- Number needed: 20 a year.
- Holds down the lower edge of a large plastic cover on a robot arm's turret, on the side where the cover has no frame behind it.
- Datum: an M3 thread in the flat turret disc, outside the cover. The screw's head is 5.7 mm across.
- The inner face of the cover's wall stands 12 mm from that thread and square to the disc. The wall is 3 mm thick.
- At its foot the wall has a notch 13 mm wide and 3 mm high, so something can pass from inside to outside.
- A cable gland goes through the wall above the notch. On the inner face the round collar of its nut, 5 mm thick, comes down to 17 mm above the disc. Outside, the gland hangs over the screw, 21 mm above the disc.
- Only hand knocks and the cover's own weight act on it; no drive load.
- The cover must come off with a key from outside. The part is in plain sight.

The screw has to be outside and the grip inside, so the tab is an L that passes through the notch. It is 1.5 mm DC01 sheet, 12 mm wide, laser cut and bent once. Mild sheet takes the 1.5 mm inside radius easily, and foot and bend together just use the notch's 3 mm of height.

The upright is 16 mm high, which keeps it 1 mm below the collar of the gland's nut. Above the bend it leaves a flat of 13 × 12 mm against the cover's inner wall, which is bonded with epoxy. The tab then stays with the cover and cannot be lost.

The foot has one 3.4 mm hole, 12 mm from the bonded face, and runs 3.5 mm past its centre, enough to support the screw's head. Between that head, 1.65 mm high, and the gland there is almost 18 mm, so a 2 mm key with a 16 mm short arm goes in. The blank is tumbled to take off its edges. Once bent, the tab is painted to match the cover, all but the bonded face, which is masked: epoxy on paint holds only as well as the paint does.

The part in CadQuery (millimetres):

```python
"""Cover tab."""

import cadquery as cq

SHOULDER_AT = (2, 10, 267)

CLEAR = {2.5: 2.9, 3: 3.4, 4: 4.5, 5: 5.5, 6: 6.6}
WALL = 3
TURRET_SIDE = -66
TAB_AT, TAB_W, TAB_T, TAB_OUT, TAB_UP, TAB_BEND_R = (-73, 2), 12, 1.5, 14, 16, 1.5
TAB_HEEL = SHOULDER_AT[0] + TURRET_SIDE + WALL - TAB_AT[0]  # from its screw to the inside of the cover

p = (
    cq.Workplane("XZ")
    .moveTo(TAB_HEEL - TAB_OUT - TAB_T, 0)
    .lineTo(TAB_HEEL - TAB_BEND_R, 0)
    .tangentArcPoint((TAB_HEEL + TAB_T, TAB_T + TAB_BEND_R), relative=False)
    .lineTo(TAB_HEEL + TAB_T, TAB_UP)
    .lineTo(TAB_HEEL, TAB_UP)
    .lineTo(TAB_HEEL, TAB_T + TAB_BEND_R)
    .tangentArcPoint((TAB_HEEL - TAB_BEND_R, TAB_T), relative=False)
    .lineTo(TAB_HEEL - TAB_OUT - TAB_T, TAB_T)
    .close()
    .extrude(TAB_W / 2, both=True)
)
p = p.cut(cq.Workplane("XY").circle(CLEAR[3] / 2).extrude(TAB_T))

result = p
```
